We need 30 a year of the upper arm that holds an exoskeleton's left leg on its upright hip axis. Datum: that axis, at the reducer's output face; x forward, y outward. The output below is Ø76 with twelve M5 on Ø64, of which the one under the cables stays empty; its Ø27 cable tube, with a flat 10 mm from the axis, rises 12 mm. Round the tube the motor's Ø35 shaft spins and rises 1 mm; round the output the Ø90 case turns, 1 mm below the datum plane. Cables leave the tube toward a Ø21 way at (-69, -52). The hip link's top lies in the datum plane, beyond 67 mm from the axis, with M8 at (-86, -36), (-86, -71), (-51, -71), an Ø8 dowel at (-88, -53.5) and an Ø8 diamond pin, with lands 2.7 mm wide, at (-68.5, -74). A stop peg, 16 mm wide and 45.4 to 56.4 mm from the axis, rises 7 mm; it points forward and 30° inward, and swings 12° inward and 22° outward. A dust cap takes three M3 at radius 46, at 37°, 157° and 277° from forward, counted toward outward. Loads: 1.5 kN up, 5.3 kN sideways, 180 N·m about the axis; a lower support takes the tilt.

The yoke is a cantilever that must also hide the cables and stop the joint. A 7075-T6 plate, 14 mm thick, or 14.6 mm with the rim of its recess, and milled from both sides, does all three.

The critical section is where the link's support ends, 67 mm from the axis. It is about 65 mm wide, less a 16 mm cable groove. The lift gives 100 N·m and some 62 MPa, the side force adds about 36 MPa and the 180 N·m another 18 MPa: under 120 MPa together, well within 7075.

The groove is 10 mm deep and leaves a 4 mm floor. A 0.6 mm recess centres the plate on the reducer, and a D-shaped seat keeps the cable tube from turning in it. Screw heads are sunk below the top, so the cap can lie flat.

The stop peg runs in a closed groove 7.5 mm deep, out of reach of fingers. Its ends are the end stops, metal on metal. Pins locate the yoke on the link, and its screws clamp it. Side force and torque turn the yoke about the dowel with 5.3 kN × 88 mm + 180 N·m = 646 N·m; three M8 of class 12.9, at 29 kN each and a friction of 0.15, hold about 330 N·m. The rest would put 11 kN on the link's diamond pin, 28 mm away, whose land would press on the 7075 with some 660 MPa; it yields at about 500. So a second round dowel takes the diamond pin's place. Both are hardened, 8 × 24 mm, and stand 12 mm deep in the yoke. With its share of the side force, either takes up to 13 kN; on 8 × 10 mm, the chamfer left out, that is some 160 MPa.

The link's designer is asked for two plain holes, 14 mm deep, without a recess for a diamond pin's collar. Both pieces are first drilled 7.7 mm. The yoke is lined up over the lower support and screwed down, then the holes are reamed to 8 mm through yoke and link together. From then on the two stay a pair.

The part in CadQuery (millimetres):

```python
"""Left hip yoke. The brief's datum lies at (-135, 262, 52) here; the axes point the same way."""

import math
import cadquery as cq

ROTATION_X, ROTATION_Y = -135, 262
DRUM = 120
ROTATION_STOPS = (-12, 22)
TOOTH = 16
PEG_T, PEG_DEPTH = 11, 7  # the peg of a stop ring runs in a closed groove of the yoke, out of reach of fingers
LINK_HALF = 52
RISER, WAY = (-204, 210), 20  # cable way in the hip link
YOKE_TOP = 66

# the hollow strain wave unit
BODY = 90
BORE = 29
SHAFT = 35
OUTPUT = 76
OUTPUT_CIRCLE = 64
FLAT = BORE / 2 - 4.5  # of the cable tube, by which the yoke holds it

PILOT = 0.6  # depth of the recess that centres a link on an output
THICKNESS = YOKE_TOP - LINK_HALF

YOKE_SCREWS = [(-221, 226), (-221, 191), (-186, 191)]
YOKE_DOWELS = [(-223, 208.5), (-203.5, 188)]  # both round: drilled 7.7, then reamed to 8 together with the link
YOKE_CAP_SCREWS = (60, 180, 300)


def polar(r, degrees):
    return r * math.cos(math.radians(degrees)), r * math.sin(math.radians(degrees))


def drive_plane(z, angle):
    """Across the drive's axis, with x at an angle."""
    return cq.Workplane(cq.Plane(origin=(ROTATION_X, ROTATION_Y, z), xDir=(*polar(1, angle), 0), normal=(0, 0, 1)))


# x of the output points to where the cables leave
OUTPUT_ANGLE = 217
output_top = drive_plane(YOKE_TOP, OUTPUT_ANGLE)
output_face = drive_plane(LINK_HALF, OUTPUT_ANGLE)
top = cq.Workplane("XY", origin=(0, 0, YOKE_TOP))


def yoke_blank():
    """Drum and arm as one, the inside corners rounded for the cutter."""
    arm = (
        cq.Workplane("XY", origin=(0, 0, LINK_HALF))
        .polyline([(-232, 180), (-176, 180), (-176, 200), (-140, 230), (-170, 290), (-232, 238)])
        .close()
        .extrude(THICKNESS)
    )
    arm = arm.edges("|Z").edges("<X").fillet(11)
    arm = arm.edges("|Z").edges(cq.selectors.NearestToPointSelector((-176, 180, LINK_HALF + THICKNESS / 2))).fillet(8)
    drum = output_face.circle(DRUM / 2).extrude(THICKNESS)
    return (
        arm.union(drum)
        .edges("|Z")
        .edges(cq.selectors.BoxSelector((-196, 199, LINK_HALF), (-163, 271, YOKE_TOP)))
        .fillet(12)
    )


def output_seat(body):
    """Pilot, bolt circle, D-shaped seat of the cable tube and cable groove of a link on a reducer's output."""
    body = body.union(output_face.circle(BODY / 2 - 2).circle(OUTPUT / 2).extrude(-PILOT))
    body = body.copyWorkplane(output_face).circle(SHAFT / 2 + 1).cutBlind(1.5)

    r = BORE / 2 - 1
    half = math.sqrt(r**2 - FLAT**2)
    body = (
        body.copyWorkplane(output_top)
        .moveTo(FLAT, half)
        .threePointArc((-r, 0), (FLAT, -half))
        .close()
        .cutBlind(1.5 - THICKNESS)
    )
    chord = math.sqrt((BORE / 2 - 0.5) ** 2 - FLAT**2)
    body = (
        body.copyWorkplane(output_top)
        .center(FLAT - 3.2, 0)
        .slot2D(2 * chord + 6.4, 6.4, 90)
        .cutBlind(1.5 - THICKNESS)
    )
    body = body.copyWorkplane(output_top).center(43, 0).slot2D(86 + 16, 16).cutBlind(4 - THICKNESS)

    # class 12.9, 10 kN each; the twelfth place is the cables' way out
    return (
        body.copyWorkplane(output_top)
        .polarArray(OUTPUT_CIRCLE / 2, 30, 300, 11)
        .cboreHole(5.5, 9, THICKNESS - 5)
    )


def stop_groove(start, end):
    """The peg meets its ends when the housing has turned so far against the yoke."""
    inner, outer = BODY / 2, BODY / 2 + 0.4 + PEG_T + 1
    a = math.degrees(math.asin(TOOTH / 2 / inner))
    b = math.degrees(math.asin(TOOTH / 2 / outer))
    middle = (start + end) / 2
    return (
        drive_plane(LINK_HALF - PILOT, 30 - 60)
        .moveTo(*polar(inner, start - a))
        .threePointArc(polar(inner, middle), polar(inner, end + a))
        .lineTo(*polar(outer, end + b))
        .threePointArc(polar(outer, middle), polar(outer, start - b))
        .close()
        .extrude(PILOT + PEG_DEPTH + 0.5)
        .edges("|Z")
        .fillet(3.2)
    )


def tapped_m3():
    """Blind M3 thread with the tap drill's hole beyond it, from z = 0 down."""
    r, core, thread = 1.5, 1.25, -6.3
    drill = thread - 0.8
    return (
        cq.Workplane("XZ")
        .polyline([
            (0, 0.2),
            (r, 0.2),
            (r, thread),
            (core, thread),
            (core, drill),
            (0, drill - core * math.tan(math.radians(20))),
        ])
        .close()
        .revolve(360, (0, 0, 0), (0, 1, 0))
    )


def make_hip_yoke():
    body = output_seat(yoke_blank())
    body = body.cut(stop_groove(*ROTATION_STOPS))

    # cable way, dowels and screws of the hip link
    body = body.copyWorkplane(top).pushPoints([RISER]).hole(WAY + 1)
    body = body.copyWorkplane(top).pushPoints(YOKE_DOWELS).hole(8)
    body = body.copyWorkplane(top).pushPoints(YOKE_SCREWS).cboreHole(9, 13.5, THICKNESS - 5.5)

    # two holes with a bridge between them, for a cable tie
    body = body.copyWorkplane(output_top).pushPoints([(50, 4.5), (50, -4.5)]).hole(3.4)

    tap = tapped_m3()
    for angle in YOKE_CAP_SCREWS:
        x, y = polar(46, OUTPUT_ANGLE + angle)
        body = body.cut(tap.translate((ROTATION_X + x, ROTATION_Y + y, YOKE_TOP)))
    return body


result = make_hip_yoke()
```
